The arms and legs of a drone are held by split clamps on octagonal tube: 35 mm across flats, corners bevelled by 7 mm, edges rounded to 3 mm. You design the lower half.

Measure from the tube's axis. The upper half ends 0.5 mm above it, and there must be a 1 mm gap between the halves. Two M4 bolts come down through the upper half, 22 mm to either side. A plate or bracket lies against your underside, 21 mm below the axis, and its M4 screws come up at the same two places. In a hard landing one such screw pulls with 4 kN. The nearest neighbouring clamp is 19 mm away along the tube, middle to middle. At the tube's end, one clamp's middle is only 4 mm from the face of a collar that is 39 mm across flats. Outdoor use, 1,200 pieces a year.

Bolts from above and screws from below share the same two axes, so each side gets one M4 thread running through the full 20.5 mm height. Screws enter from both ends and need no nuts.

The 4 kN pull doesn't decide the material: on some 9 mm of thread it makes about 50 MPa of shear, which 6061-T6 would bear too. The stronger 7075-T6 serves the thin metal under the tube, which the clamp bolts bend. The piece is milled in profile and is 54 mm wide and 8 mm thick, which leaves 11 mm to the next clamp and lets the last one stand flush against the collar. Between thread and tube seat stand 2.5 mm of metal, and 3.5 mm lie under the tube.

The seat follows the octagon, so the tube can't turn. Its corners have a 2.5 mm radius, tighter than the tube's 3 mm, and the tube therefore bears on its flats. The top face stops 0.5 mm below the axis and gives half of the gap that lets the bolts squeeze. A shallow scallop marks each end.

The part in FreeCAD (millimetres):

```python
"""Clamp seat. The tapped half: the clamp bolts come from above, the screws of plate or bracket from below.

Drawn upside down: the origin is on the tube's axis, z runs along the tube, and +y points down to the plate or bracket.
"""

import math
import FreeCAD as App
import Part
from FreeCAD import Vector

TUBE, TUBE_BEVEL, TUBE_R = 35, 7, 3
CLAMP_W, CLAMP_H, CLAMP_T, CLAMP_GAP = 54, 42, 8, 1
CLAMP_BOLT_Y = 22
SCALLOP_Z, SCALLOP_R, SCALLOP_DEPTH = 7, 3, 1
INNER = CLAMP_H / 2  # inner face of all plates


def octagon(w, h, bevel, wall=0):
    """Corners of a bevelled rectangle, or of the outline that lies wall inside it."""
    x, y, c = w / 2 - wall, h / 2 - wall, bevel - wall * (2 - math.sqrt(2))
    return [(x, c - y), (x, y - c), (x - c, y), (c - x, y), (-x, y - c), (-x, c - y), (c - x, -y), (x - c, -y)]


def round_upright(shape, radius):
    """Fillet all edges that run along z."""
    return shape.makeFillet(radius, [e for e in shape.Edges if e.BoundBox.ZLength > 1])


hole = 4

points = [Vector(x, y, -CLAMP_T) for x, y in octagon(TUBE, TUBE, TUBE_BEVEL)]
seat = Part.Face(Part.makePolygon(points + points[:1])).extrude(Vector(0, 0, 2 * CLAMP_T))
seat = round_upright(seat, TUBE_R - 0.5)

clamp = Part.makeBox(CLAMP_W, INNER - CLAMP_GAP / 2, CLAMP_T, Vector(-CLAMP_W / 2, CLAMP_GAP / 2, -CLAMP_T / 2))
clamp = round_upright(clamp, 1)

cuts = [seat]
for s in (1, -1):
    scallop_x = s * (CLAMP_W / 2 + SCALLOP_R - SCALLOP_DEPTH)
    cuts.append(Part.makeCylinder(SCALLOP_R, 2 * CLAMP_T, Vector(scallop_x, SCALLOP_Z, -CLAMP_T)))
    cuts.append(Part.makeCylinder(hole / 2, CLAMP_H, Vector(s * CLAMP_BOLT_Y, 0, 0), Vector(0, 1, 0)))

result = clamp.cut(cuts)
Part.show(result)
```
